Design the slat that keeps a sitter's arm and shoulder off a hot wall panel in a sauna cabin. Three lie across each side wall, one above the other, 141 mm apart.

Measure from the middle of the slat's back. Three wooden uprights, 30 mm wide, stand behind it at x = -352, 0 and 352, and it is fixed to their front faces. The heating panel is 730 mm wide, runs at about 110 °C, and lies 15 mm behind the slat's back. It has to radiate past the slats, so cover as little of it as you can.

The uprights' screws have 14 mm covers, which must stay reachable. The nearest is centred 41.5 mm below the lowest slat's middle.

A heavy sitter who slumps sideways puts 300 N on one slat, midway between uprights. Bare skin touches it. 6,000 a year.

The slat has to be stiff enough to lean on, cool to the touch and narrow. Wood conducts little heat, so bare spruce suits skin, and planed stock cut to length is all it needs.

Length is 734 mm, which ends flush with the outer uprights' edges. I take 40 x 12 mm. With 322 mm clear between uprights, 300 N at mid-span gives 300 x 322 / 4 = 24 N·m, or about 26 MPa in the rounded section. Clear spruce breaks at over twice that.

At 40 mm high, three slats hide 120 mm of the panel's height, and the nearest screw cover stays 14.5 mm clear of the lowest one. All four long edges are rounded by 2 mm for the skin. No screw goes through the slat, because a metal head there would get hot; it is glued to the uprights.

On their own, these three slats don't keep an arm off the panel. They leave 141 - 40 = 101 mm open between them, and as much between the outer ones and the guard's top and bottom rails. The panel lies only 15 + 12 = 27 mm behind their faces, so a bare elbow or forearm can go in and touch 110 °C. I therefore ask the guard's designer for a further slat, 734 x 25 x 12 mm, midway in each of these four gaps, rounded and glued like this one. No guard should go into a cabin without them. With them, each opening is 38 mm, into which an arm 70 mm thick sinks about 6 mm. The same 300 N gives about 42 MPa in the narrower slat, against about 65 MPa for clear spruce. The four hide another 100 mm of the panel's height, and stay at least 6.5 mm clear of the screw covers.

The part in FreeCAD (millimetres):

```python
"""Guard slat."""

import FreeCAD as App
import Part
from FreeCAD import Vector

SLAT_T = 12
SLAT_H = 40
GUARD_L = 734

length = GUARD_L
width = SLAT_H
thick = SLAT_T
round_edge = 2

slat = Part.makeBox(length, width, thick, Vector(-length / 2, -width / 2, 0))

# the four long edges, parallel to X
long_edges = [e for e in slat.Edges if abs(e.tangentAt(e.FirstParameter).x) > 0.99]
result = slat.makeFillet(round_edge, long_edges)

Part.show(result)
```
